- Purpose: joins a glazing robot's frame to the right ends of two cross sleeves, on which the frame slides sideways over its front carriage.
- Datum: the front face of the frame's bulkhead, which carries the horn upright, and the lower sleeve's axis. The bulkhead reaches from 38 below that axis to 305 above.
- Sleeves: 50 outside, axes 80 ahead of the bulkhead and 170 apart in height; the horn holds them fast.
- A push rod's forked end passes through the horn's plane at the end of the shift. Its axis is 120 ahead and 85 above the datum. Fork and pin need 30 fore and aft, 32 below and 29 above that axis.
- The drive's motor, which moves sideways past the horn, begins 167 ahead.
- Load: with a pane held to the right, about 9 kN vertically, and 9 kN fore and aft at each sleeve in opposite directions.
- 150 a year, outdoors.

A flat plate on edge is stiff in just the directions that are loaded, so the horn is laser-cut from 12 mm S355 and needs no bending. It is 152 long, which keeps it 15 clear of the motor, and 238 high.

At the bulkhead the loads add up to 9 kN × 80 mm + 9 kN × 170 mm = 2.25 kN m. Over the full height at the weld that is about 20 MPa.

The fork needs a window between the sleeves. It is 76 high and open to the front. It starts 88 ahead of the bulkhead, just beyond the sleeves' axes, so 88 mm of plate stay behind it to tie the two sleeves together. Its inner corners have a 12 radius.

The two holes are 50.2, a slip fit on the sleeves for welding.

The part in CadQuery (millimetres):

```python
"""Right horn, drawn flat: x forward, y up, z to the robot's right. The brief's datum lies at x = 1080, y = 165."""

import cadquery as cq

SLIP = 0.2
SLEEVE_D = 50
BULKHEAD_X = 1070
BULKHEAD_T = 10
NOSE_X = BULKHEAD_X + BULKHEAD_T
SHAFTS = ((1160, 165), (1160, 335))
HORN_T = 12
SHIFT_AT = (1200, 250)


def panel(x0, y0, x1, y1):
    return (
        cq.Workplane("XY", origin=(x0, y0, 0))
        .box(x1 - x0, y1 - y0, HORN_T, centered=False)
    )


def horn():
    return (
        panel(NOSE_X, 132, 1232, 370)
        .edges("|Z and >X")
        .fillet(25)
        .faces(">Z")
        .workplane(origin=(0, 0, 0))
        .pushPoints(SHAFTS)
        .hole(SLEEVE_D + SLIP)
    )


# the shift rod and its fork pass here
window = panel(-32, -38, 60, 38).edges("|Z").fillet(12).translate((*SHIFT_AT, 0))

result = horn().cut(window)
```
